One pinion design serves three places in a four-stage gearbox, so we need 12,000 a year. It spins on a fixed, hardened 2.01 mm pin and carries a wheel that turns with it.

- **Carried wheel:** bore 3.6 mm, 2.4 mm wide, soft steel at the bore. One of its versions is tougher, a 42CrMo4 wheel, but with only 78 N mm to carry.
- **Driven wheels:** module 0.5, 20 degree pressure angle, profile shift -0.3; 20 teeth at 7.5 mm centres, or 30 teeth at 10 mm. The widest is 3.5 mm.
- **Room along the pin:** 7 mm for each pinion with its wheel, including end play. Fixed faces or the next gear take the thrust.

The worst torque is 262 N mm, at a stall. The fastest of the three turns at about 2,600 rpm. It is greased once, at assembly.

Both centre distances call for ten teeth at module 0.5. A profile shift of +0.3 thickens the small teeth at the root and reduces undercut. The teeth are 4.3 mm wide, which covers a 3.5 mm wheel with room for end play.

Below them is a neck 2.6 mm long. The wheel is pressed up to the ends of the teeth and leaves 0.2 mm proud as a thrust face, so no washer is needed. The neck is knurled, 3.68 mm across the crests, and bites into a 3.6 mm bore. Its ridges rise over the first 0.5 mm.

The running bore is 2.05 mm, 0.04 over the pin. Under the knurl's grooves the neck still has 0.6 mm of wall, and a stall twists it to about 45 MPa.

I turn neck, knurl and bore in one chucking in 16MnCr5, hob the teeth, then case-harden. The hard skin serves teeth, bore and knurl alike.

CAD program (FreeCAD, mm):

```python
"""Pinion. Ten teeth above a knurled neck that takes the wheel; it goes on its pin neck first."""

import math
import FreeCAD as App
import Part
from FreeCAD import Vector

PINION = (0.5, 10, 0.3)
PRESSURE_ANGLE, BACKLASH = 20, 0.03
PINION_W = 4.3
WHEEL_W = 2.4
NECK_L = WHEEL_W + 0.2  # a pinion's neck stands proud of its wheel as the thrust face
WHEEL_BORE = 3.6
RUNNING_BORE = 2.05
KNURL_PRESS, KNURL_DEPTH = 0.08, 0.2  # hard straight knurls of 0.4 pitch, cut so that no metal rises, in soft bores; drawn as plain bands at their crests
KNURL_LEAD = 0.5  # the ridges rise over this length, so they stop short of the hard skin on a wheel's far face
LEAD_IN, LEAD_ANGLE = 0.3, 30  # length, and angle from the axis; steep, to spare the neck's narrow end face
COMPOUND_L = PINION_W + NECK_L


def polar(radius, angle):
    return Vector(radius * math.cos(math.radians(angle)), radius * math.sin(math.radians(angle)), 0)


def slope(height, angle):
    return height * math.tan(math.radians(angle))


def tip_diameter(gear):
    module, teeth, shift = gear
    return module * (teeth + 2 + 2 * shift)


def gear_outline(gear):
    """Involute teeth, the first of them on the X axis."""
    module, teeth, shift = gear
    pressure = math.radians(PRESSURE_ANGLE)
    pitch_r, tip_r = module * teeth / 2, tip_diameter(gear) / 2
    base_r, root_r = pitch_r * math.cos(pressure), tip_r - 2.25 * module
    thickness = module * (math.pi / 2 + 2 * shift * math.tan(pressure)) - BACKLASH

    def half_angle(radius):
        roll = math.acos(min(base_r / radius, 1))
        return math.degrees(thickness / (2 * pitch_r) + math.tan(pressure) - pressure - math.tan(roll) + roll)

    radii = [base_r + (tip_r - base_r) * part for part in (0, 0.15, 0.5, 1)]
    foot, step = half_angle(base_r), 360 / teeth
    edges = []
    for middle in (k * step for k in range(teeth)):
        for side in (-1, 1):
            edges.append(Part.LineSegment(polar(root_r, middle + side * foot), polar(base_r, middle + side * foot)).toShape())
            flank = Part.BSplineCurve()
            flank.interpolate([polar(r, middle + side * half_angle(r)) for r in radii])
            edges.append(flank.toShape())
        edges.append(Part.Arc(*[polar(tip_r, middle + side * half_angle(tip_r)) for side in (-1, 0, 1)]).toShape())
        edges.append(Part.Arc(*[polar(root_r, middle + angle) for angle in (foot, step / 2, step - foot)]).toShape())
    return Part.Face(Part.Wire(Part.sortEdges(edges)[0]))


teeth = gear_outline(PINION).extrude(Vector(0, 0, PINION_W))
teeth.translate(Vector(0, 0, NECK_L))

neck = (WHEEL_BORE + KNURL_PRESS) / 2
knurl_lead = Part.makeCone(neck - KNURL_DEPTH, neck, KNURL_LEAD)
knurl = Part.makeCylinder(neck, NECK_L - KNURL_LEAD, Vector(0, 0, KNURL_LEAD))

# A through bore from z = 0, with a lead-in at its bottom
r, mouth = RUNNING_BORE / 2, RUNNING_BORE / 2 + slope(LEAD_IN, LEAD_ANGLE)
bore = Part.makeCone(mouth, r, LEAD_IN).fuse(
    Part.makeCylinder(r, COMPOUND_L - LEAD_IN, Vector(0, 0, LEAD_IN))
)

pinion = teeth.multiFuse([knurl_lead, knurl]).removeSplitter()
result = pinion.cut(bore).removeSplitter()
Part.show(result)
```
